- Keeps coolant mist and dust out of a bolted joint that does not move in use.
- Datum: the lower rim's face at z = 0, on the joint's axis. The collar above it starts at z = 1.6 mm. Both are 150 mm across.
- Between them runs a 145.9 mm diameter land.
- At 7° a radial screw head, 4.5 mm in diameter and centred at z = 0.5 mm, reaches out to a radius of 74.3 mm.
- The head lies in a rim notch 4.45 mm wide and 1.9 mm deep, and in a collar pocket 9 mm wide that ends at z = 3.2 mm. Both are open to the outside and must be closed.
- It goes on after the joint is bolted, and comes off for service.
- 500 a year.

The joint is already closed when this seal goes on, so it has to stretch over a 150 mm edge. From a 145.5 mm bore that is 3%, easy for NBR, which also stands oil and coolant.

The ring is 2 mm thick in a 1.6 mm gap, so both faces are squeezed. Its outside is moulded to 150 mm like the rims, but rubber keeps its volume: a section of 4.25 mm² has about 3.4 mm² of room, so the ring bulges about 0.5 mm past them. Chamfers of 0.5 mm on the inner edges help it into the gap.

A plain ring would leave the screw's notch and pocket open. One patch, 9.6 mm wide, covers the pocket up to z = 3.6 mm. A tab 5.05 mm wide fills the notch and stops the ring from creeping round. A hollow behind them takes the screw head and leaves 1.4 mm of rubber over it; for that, patch and tab are moulded 0.6 mm proud of the ring's outside. Patch, tab and hollow come out of the mould with the ring, in one piece.

CAD program (OpenSCAD, mm):

```openscad
/*
Shoulder collar seal. As moulded. It is pressed into the joint between rim and collar, and its patch, which stands 0.6 mm proud, shuts the locating screw's notch and pocket.
*/

$fn = 360;

PILOT = 2;  // depth of the recess that centres a flange
LOCATOR_AT = 7;
LOCATOR_Z = 0.5;
// in the rim, for its head; width of its pocket in the flange
NOTCH = 4.45;
NOTCH_DEPTH = 1.9;
LOCATOR_POCKET = 9;
LIP = 1.5;
LIP_SQUEEZE = 0.4;
LEAD_IN = 0.5;
COUPLING_FIT = 0.1;  // clearance of a flange in its rim
HEAD = 4.5;  // of the locating screw

dia = 152;
port_dia = dia - 2;
pilot = dia - 6;
land = pilot - COUPLING_FIT;

// the seal between a rim and a flange's collar, and its room
COLLAR_SEAL = 2;
COLLAR_GAP = 1.6;

locator_pocket = 5.2;  // its depth

low = (COLLAR_GAP - COLLAR_SEAL) / 2;
high = (COLLAR_GAP + COLLAR_SEAL) / 2;

// A box that stands on z = 0, centred on the axis.
module block(x, y, z) {
    translate([-x / 2, -y / 2, 0])
        cube([x, y, z]);
}

module ring() {
    inner = (land - 0.4) / 2;
    outer = port_dia / 2;
    rotate_extrude()
        polygon([
            [inner + LEAD_IN, low],
            [outer, low],
            [outer, high],
            [inner + LEAD_IN, high],
            [inner, high - LEAD_IN],
            [inner, low + LEAD_IN]
        ]);
}

// Plugs the locating screw's notch, and makes its band turn with the rim.
module notch_tab() {
    translate([pilot / 2 + 1.7, 0, -NOTCH_DEPTH - LIP_SQUEEZE])
        block(1.8, NOTCH + 0.6, NOTCH_DEPTH + LIP + 0.5);
}

module pocket_patch() {
    translate([pilot / 2 + 1.3, 0, low])
        block(2.6, LOCATOR_POCKET + 0.6, locator_pocket - PILOT + LIP_SQUEEZE - low);
}

// The hollow in a rubber ring that lies over the locating screw's head
module head_room() {
    translate([pilot / 2 - 1, 0, 0])
        cube([4.4, HEAD + 0.1, 2 * LOCATOR_Z + HEAD + 0.5], center = true);
}

difference() {
    union() {
        ring();
        rotate([0, 0, LOCATOR_AT]) {
            notch_tab();
            pocket_patch();
        }
    }
    rotate([0, 0, LOCATOR_AT])
        head_room();
}
```
